- Holds a small servo motor in a robot's fork and lets a fitter set the tension of its toothed belt.
- Datum: the motor's shaft at mid-adjustment; X runs along the belt.
- The fork offers two flat ledges in one plane, 58 mm long in X. They start 22 mm from the shaft on each side, and their machined faces end at a low step 36 mm from it. M4 threads are at (±16, ±29).
- The motor hangs between the ledges, its face level with them. It is 40 mm square, with a 30 mm pilot 2.5 mm high and four 4.5 mm holes on a 46 mm circle at 45°.
- The motor must move 2 mm each way along X.
- Belt pull peaks at 84 N, plus its tension.
- 600 a year, two in each robot.

The motor needs a carrier that bridges the ledges and slides. A flat plate of 4 mm S235 does it, cut by laser and zinc plated. It measures 54 x 71 mm. The length leaves 2 mm at each end of the 58 mm ledges, so the plate stays fully supported through its travel, and the width leaves 0.5 mm to the step on each side.

Four slots, 4.5 mm wide and 8.5 long, give the ±2 mm along the belt. The screws clamp from the open side, where a fitter can reach them with the belt on. The motor's own screws enter from its flange into four M4 threads in the plate, tapped in a jig; 4 mm gives nearly six turns of thread. The centre hole is 30.4 mm, loose on the pilot, because the belt's tension sets the position. At 4 mm the plate is also thicker than the pilot is high, so the pilot doesn't stand out.

The part in build123d (millimetres):

```python
"""Motor plate."""

import math
from dataclasses import dataclass
from build123d import *

LEDGE = 43
MOTOR_PLATE = 4
BELT_PITCH = 3
WRIST_TEETH = 24
J5_BELT = 300
J6_BELT = 435
J5_CENTRES, J6_CENTRES = ((length - BELT_PITCH * WRIST_TEETH) / 2 for length in (J5_BELT, J6_BELT))


@dataclass(frozen=True)
class Servo:
    """An AC servo motor with brake and encoder; its face is z = 0 and its shaft points up."""
    frame: int
    pilot: int
    pilot_high: float
    circle: int
    screw: int
    flange: int
    stator: int
    brake: int
    encoder: int
    shaft: int
    shaft_long: int
    key: int
    end_tap: int
    socket: int


SERVO_40 = Servo(40, 30, 2.5, 46, 4, 5, 46, 26, 20, 8, 25, 3, 3, 8)  # 100 W
THREADS = {3: (0.5, 3.4, 6.5, 5.5, 2.5), 4: (0.7, 4.5, 8, 7, 3), 5: (0.8, 5.5, 10, 8.5, 4), 6: (1, 6.6, 11, 10, 5), 8: (1.25, 9, 15, 13, 6), 10: (1.5, 11, 18, 16, 8), 12: (1.75, 13.5, 20, 18, 10)}


def up(z, x=0, y=0):
    return Plane((x, y, z), (1, 0, 0), (0, 0, 1))


def near(y, x=0, z=0):
    """Faces -Y; its own y is Z."""
    return Plane((x, y, z), (1, 0, 0), (0, -1, 0))


def far(y, x=0, z=0):
    """Faces +Y; its own y is -Z."""
    return Plane((x, y, z), (1, 0, 0), (0, 1, 0))


def over(plane):
    """The same plane, facing the other way."""
    return Plane(plane.origin, plane.x_dir, -plane.z_dir)


def polar(r, angle):
    return r * math.cos(math.radians(angle)), r * math.sin(math.radians(angle))


def ring(d, count, first=0):
    return tuple(polar(d / 2, first + 360 * k / count) for k in range(count))


def corners(x, y):
    return (x, y), (-x, y), (-x, -y), (x, -y)


def oblong(w, h, r, x=0, y=0):
    return tuple((x + u, y + v, r) for u, v in corners(w / 2 - r, h / 2 - r))


def taut(circles):
    """The face inside a band that lies taut round the circles."""
    if len(circles) == 1:
        x, y, r = circles[0]
        return Face(Wire.make_circle(r, up(0, x, y)))
    pairs = list(zip(circles, (*circles[1:], circles[0])))
    normals = [math.atan2(b[1] - a[1], b[0] - a[0]) - math.acos((a[2] - b[2]) / math.dist(a[:2], b[:2])) for a, b in pairs]
    on = lambda c, t: Vector(c[0] + c[2] * math.cos(t), c[1] + c[2] * math.sin(t))
    edges = []
    for (a, b), come, go in zip(pairs, (normals[-1], *normals), normals):
        sweep = (go - come) % math.tau if a[2] > 0 else -((come - go) % math.tau)
        edges += [Edge.make_three_point_arc(on(a, come), on(a, come + sweep / 2), on(a, go)), Edge.make_line(on(a, go), on(b, go))]
    return Face(Wire(edges))


def prism(plane, circles, start, end):
    """The outline on that plane, from one height above it to another."""
    return Solid.extrude(plane.offset(start) * taut(circles), plane.z_dir * (end - start))


def rod(plane, d, start, end, x=0, y=0):
    return prism(plane, ((x, y, d / 2),), start, end)


def spun(plane, profile):
    """A profile of (radius, height) turned about the plane's normal."""
    return plane * Solid.revolve(Face(Wire.make_polygon([(r, 0, z) for r, z in profile])), 360, Axis.Z)


@dataclass(frozen=True)
class Holes:
    """Drilled holes, depth to the end of the full diameter. thread: tapped so deep; sunk: counterbored to the plane from that height, seat across."""
    name: str
    on: Plane
    points: tuple
    d: float
    depth: float
    thread: float = 0
    sunk: float = 0
    seat: float = 0
    reamed: bool = False

    @property
    def drill(self):
        return round(self.d - THREADS[self.d][0] + 0.001, 1) if self.thread else self.d

    def cutters(self):
        r = self.drill / 2
        profile = [(0, -self.depth - 0.6 * r), (r, -self.depth)]
        profile += [(r, -self.thread), (self.d / 2, -self.thread)] if self.thread else []
        profile += [(self.d / 2, 0), (self.seat / 2, 0), (self.seat / 2, self.sunk), (0, self.sunk)] if self.sunk else [(self.d / 2, 0.1), (0, 0.1)]
        hole = spun(Plane.XY, profile)
        return [hole.moved(self.on.location * Pos(x, y)) for x, y in self.points]

    def listed(self):
        """The threads, as a bought unit lists them."""
        spot = lambda x, y, z: [round(v, 3) for v in self.on.from_local_coords((x, y, z))]
        return [{"male": False, "d": self.d, "pitch": THREADS[self.d][0], "from": spot(x, y, 0), "to": spot(x, y, -self.thread)} for x, y in self.points]


@dataclass(frozen=True)
class Screws:
    """Screws through a joint. The plane is the joint's face and looks toward the heads, which bear grip above it; packing of that is a gasket or a ring.
    All carry a patch that locks them, and seals those whose holes go through."""
    on: Plane
    points: tuple
    d: int
    length: int
    grip: float
    head: str = "ISO4762"
    painted: bool = False
    packing: float = 0

    @property
    def thick(self):
        return self.grip - self.packing

    @property
    def size(self):
        return f"{self.head} M{self.d}x{self.length}"

    @property
    def piece(self):
        return f"{'Painted screw' if self.painted else 'Button screw' if self.head == BUTTON else 'Cap screw'} M{self.d}x{self.length}"

    def tapped(self, name, through=0, on=None):
        pitch = THREADS[self.d][0]
        thread = math.ceil(through + 2 * pitch if through else self.length - self.grip + 2 * pitch)
        return Holes(name, on or self.on, self.points, self.d, thread + math.ceil(2 * pitch), thread)

    def passing(self, name, sunk=0, on=None):
        return Holes(name, (on or self.on).offset(self.thick), self.points, THREADS[self.d][1], self.thick + 0.5, sunk=sunk, seat=THREADS[self.d][2])

    def bosses(self, d, deep):
        """Metal round the tapped holes, so that none opens into the housing."""
        return [rod(self.on, d, -deep, 0, x, y) for x, y in self.points]

    def seats(self):
        return [self.on.location * Pos(x, y, self.grip) for x, y in self.points]


def machine(*features):
    """Cuts the features from the part that is being built."""
    for feature in features:
        add(feature.cutters(), mode=Mode.SUBTRACT, clean=False)


J5_MOTOR = near(-LEDGE, J5_CENTRES)
J6_MOTOR = far(LEDGE, J6_CENTRES)
BUTTON = "ISO7380"
MOTOR_PLATE_SCREWS = tuple(Screws(face, corners(16, 29), 4, 10, MOTOR_PLATE) for face in (J5_MOTOR, J6_MOTOR))
WRIST_MOTOR_SCREWS = tuple(Screws(over(face), ring(SERVO_40.circle, 4, 45), SERVO_40.screw, 10, SERVO_40.flange) for face in (J5_MOTOR, J6_MOTOR))


def plate(thick, outline, *openings, drilled=()):
    with BuildPart() as sheet:
        with BuildSketch():
            add(taut(outline))
            add([taut(opening) for opening in openings], mode=Mode.SUBTRACT)
        extrude(amount=thick)
        machine(*drilled)
    return sheet.part


TENSION = 2  # a motor slides so far each way
MOTOR_PLATE_TAPS = (WRIST_MOTOR_SCREWS[0].tapped("motor", through=MOTOR_PLATE, on=up(MOTOR_PLATE)),)


def on(frame, plane, z=0, angle=0):
    return frame * plane.location * Pos(0, 0, z) * Rot(0, 0, angle)


def through(body, frame, clamp, high, *steps):
    """Stations in a clamp's bore, so far before and behind its middle."""
    sign = math.copysign(1, steps[-1] - steps[0] or 1)
    return [(body, on(frame, clamp.on), (0, step, high / 2), (0, sign, 0)) for step in steps]


result = plate(MOTOR_PLATE, oblong(54, 71, 6), ((0, 0, SERVO_40.pilot / 2 + 0.2),), *(((x - TENSION, y, 2.25), (x + TENSION, y, 2.25)) for x, y in MOTOR_PLATE_SCREWS[0].points), drilled=MOTOR_PLATE_TAPS)
```
